- 2,400 a year, for a crop-spraying drone with six arms.
- Job: tightened by hand, it closes a slit collet on an arm tube and keeps it closed under vibration.
- Datum: the body's outer face, outward positive, on the tube's axis.
- Collet: external M42x1.5 thread from 2 to 11 mm; then a nose that tapers at 12 degrees to the axis, from 40 mm across at 13 mm to 38.1 mm at 17.5 mm.
- The collet must be able to close by 0.4 mm in diameter after first contact, before anything touches the body.
- Tube: 35 mm outside, passes through and must not be scraped.
- Sun, rain, pesticide; wet gloves.

This is a nut with a cone in it. Glass-filled nylon is stiff enough to hold the squeeze, and 2,400 a year suits a mould. Up to its outer lip the bore only narrows away from the mouth, so a plain core pulls straight out. The M42x1.5 thread and the relief behind it are cut afterwards, which saves an unscrewing core.

The inner cone has the collet's 12 degrees and meets it while the cap's face is still 1 mm off the body. That last millimetre closes the collet by 2 x tan 12° = 0.43 mm. The thread is 9 mm long. Behind it a relief, 3 mm wide and 42.4 mm across, gives the end of the collet's thread room to advance.

The wall is about 3 mm round the thread. Thirty ribs, out to 50 mm across, give wet gloves a grip. The outer lip clears the tube by at least 0.2 mm all round.

The part in build123d (millimetres):

```python
"""Root cap. z = 0 is its inner face, 1 outside the body's outer face when the cone meets the collet; z points outward.
BODY_FLAT, COLLET and ROOT_CAP_X are measured from the body's centre, 165 behind that outer face.
At first contact the collet's thread ends 2 short of the relief's floor, so that the cap can draw the collet 0.4 smaller."""

import math
from build123d import *

DRAFT = 0.6
TUBE_D = 35
TUBE_R = TUBE_D / 2
BODY_FLAT = 165
NECK_D = 42
NECK_PITCH = 1.5
COLLET, COLLET_R, COLLET_ANGLE = (178, 182.5), 20, 12  # the collet's nose, which the cap closes on the tube
ROOT_CAP_X, ROOT_CAP_L, ROOT_CAP_D, ROOT_CAP_THREAD, ROOT_CAP_LIP = BODY_FLAT + 1, 19, 50, 9, 17.5
ROOT_CAP_RELIEF = (NECK_D + 0.4, COLLET[0] - ROOT_CAP_X - ROOT_CAP_THREAD)  # diameter and width, between its thread and its cone
CUT = Mode.SUBTRACT
ON_FLOOR = (Align.CENTER, Align.CENTER, Align.MIN)


def tan(degrees):
    return math.tan(math.radians(degrees))


def polar(r, degrees):
    return r * math.cos(math.radians(degrees)), r * math.sin(math.radians(degrees))


def inset(outline, by):
    """The outline with every side moved inward."""
    sense = math.copysign(1, sum(a[0] * b[1] - a[1] * b[0] for a, b in zip(outline, outline[1:] + outline[:1])))
    moved = []
    for a, b, c in zip(outline[-1:] + outline[:-1], outline, outline[1:] + outline[:1]):
        n, m = ((sense * (p[1] - q[1]) / math.dist(p, q), sense * (q[0] - p[0]) / math.dist(p, q)) for p, q in ((a, b), (b, c)))
        k = by / (1 + n[0] * m[0] + n[1] * m[1])
        moved.append((b[0] + k * (n[0] + m[0]), b[1] + k * (n[1] + m[1])))
    return moved


def prism(outline, z0, z1, draft=0.0, plane=Plane.XY):
    """The outline extruded from z0 to z1; with draft it narrows toward z1."""
    low = [plane.from_local_coords((*p, z0)) for p in outline]
    high = [plane.from_local_coords((*p, z1)) for p in inset(outline, abs(z1 - z0) * tan(draft))]
    sides = [[a, b, d, c] for a, b, c, d in zip(low, low[1:] + low[:1], high, high[1:] + high[:1])]
    return Solid(Shell([Face(Wire.make_polygon(corners)) for corners in (low, high, *sides)]))


def strip(a, b, width, beyond=0):
    """A bar from a to b, and so many half widths beyond each."""
    n = [(q - p) * width / 2 / math.dist(a, b) for p, q in zip(a, b)]
    a, b = [p - beyond * m for p, m in zip(a, n)], [q + beyond * m for q, m in zip(b, n)]
    return [(a[0] + n[1], a[1] - n[0]), (b[0] + n[1], b[1] - n[0]), (b[0] - n[1], b[1] + n[0]), (a[0] - n[1], a[1] + n[0])]


def flutes(count, inner, outer, width, z0, z1, draft=1.0):
    """Grip ribs round a cap."""
    return [prism(strip(polar(inner, 360 * k / count), polar(outer, 360 * k / count), width), z0, z1, draft) for k in range(count)]


def collet_r(x):
    return COLLET_R - (x - COLLET[0]) * tan(COLLET_ANGLE)


def core_bore(d, pitch, depth):
    """A moulded bore, (radius, height) from its floor to its chamfered mouth, that a thread is then cut in."""
    core = (d - pitch) / 2
    return [(core, depth), (core + depth * tan(DRAFT), 0.6 * pitch), (d / 2 + 0.1, 0)]


def root_cap_moulding():
    """Its cone meets the collet while its face is still 1 off the body."""
    cone = COLLET[0] - ROOT_CAP_X
    with BuildPart() as part:
        with BuildSketch(Plane.XZ):
            Polygon((24, 0), (23.7, ROOT_CAP_L - 4), (21.5, ROOT_CAP_L), (TUBE_R + 0.3, ROOT_CAP_L), (TUBE_R + 0.2, ROOT_CAP_LIP), (collet_r(ROOT_CAP_X + ROOT_CAP_LIP), ROOT_CAP_LIP), (COLLET_R, cone),
                    *core_bore(NECK_D, NECK_PITCH, cone), align=None)
        revolve(axis=Axis.Z)
        add(flutes(30, 23, ROOT_CAP_D / 2, 2.4, 0, ROOT_CAP_L - 4.5))
    return part.part


with BuildPart() as part:
    add(root_cap_moulding())
    Cylinder(NECK_D / 2, ROOT_CAP_THREAD, align=ON_FLOOR, mode=CUT)  # M42x1.5
    with Locations((0, 0, ROOT_CAP_THREAD)):
        Cylinder(ROOT_CAP_RELIEF[0] / 2, ROOT_CAP_RELIEF[1], align=ON_FLOOR, mode=CUT)

result = part.part
```
